A butterfly valve in a food line has a room between its two seals, which a drain tube empties from below. This part vents the room from above: it lets air in, and leads any liquid that a heavy leak drives up to it down to an open funnel. Measured from the valve's centre, it starts in an 8 mm socket, 6 mm deep, whose floor is 44 mm to the left and 76 mm up. It ends 121 mm to the left and 195 mm down, 7 mm inside the funnel's rim. The valve's flanges reach 82.5 mm from the centre, and a parallel 8 mm drain tube comes down at 107 mm. It carries product, cleaning liquid and air without pressure, all of which pass a 4 mm port in the valve's stem. Yearly number: 160.

The socket calls for 8 mm outside, and with a 1 mm wall the bore is 6 mm. That is 2.25 times the section of the 4 mm port, so the port and not this tube limits a heavy leak on its way out and air on its way in. I use 316L because cleaning liquid passes through.

One bend does the job: 77 mm out to the left, then 271 mm down, measured to the corner. The falling leg has 34.5 mm of air to the flanges and 6 mm to the drain tube beside it, so both can be wiped and seen separately. A straight slanting tube would run into the housing.

The bend has a 20 mm centreline radius, 2.5 times the diameter, which an ordinary bender forms without a weld or fitting. Both ends are cut square; the lower one stays open, so that a heavy leak is seen from above as it falls into the funnel.

The model, in OpenSCAD:

```openscad
// Vent tube.

$fn = 96;

LINE_Z = 755;
LEAK_D = 8;
LEAK_BEND = 20;
VENT_PORT_X = -44;
VENT_PORT_Z = 76;
LEAK_END_Z = 560;
FUNNEL_OFFSET = 114;
LEAK_SPREAD = 7;
VENT_TUBE = [FUNNEL_OFFSET + LEAK_SPREAD + VENT_PORT_X, LINE_Z + VENT_PORT_Z - LEAK_END_Z];  // reach and fall

eps = 0.01;

// A round bar along the tube's way, longer by extra at both ends.
module bent_bar(r, reach, fall, extra = 0) {
    translate([-reach + LEAK_BEND - eps, 0, 0])
        rotate([0, 90, 0])
            cylinder(r = r, h = reach - LEAK_BEND + eps + extra);

    translate([-reach + LEAK_BEND, 0, -LEAK_BEND])
        rotate([90, 0, 0])
            rotate([0, 0, 90])
                rotate_extrude(angle = 90)
                    translate([LEAK_BEND, 0])
                        circle(r);

    translate([-reach, 0, -fall - extra])
        cylinder(r = r, h = fall - LEAK_BEND + eps + extra);
}

// Starts at the origin, which is the middle of the socket's floor and not the valve's centre; runs toward -x (left), then down.
module make_leak_tube(reach, fall) {
    difference() {
        bent_bar(LEAK_D / 2, reach, fall);
        bent_bar(LEAK_D / 2 - 1, reach, fall, extra = 1);
    }
}

make_leak_tube(VENT_TUBE[0], VENT_TUBE[1]);
```
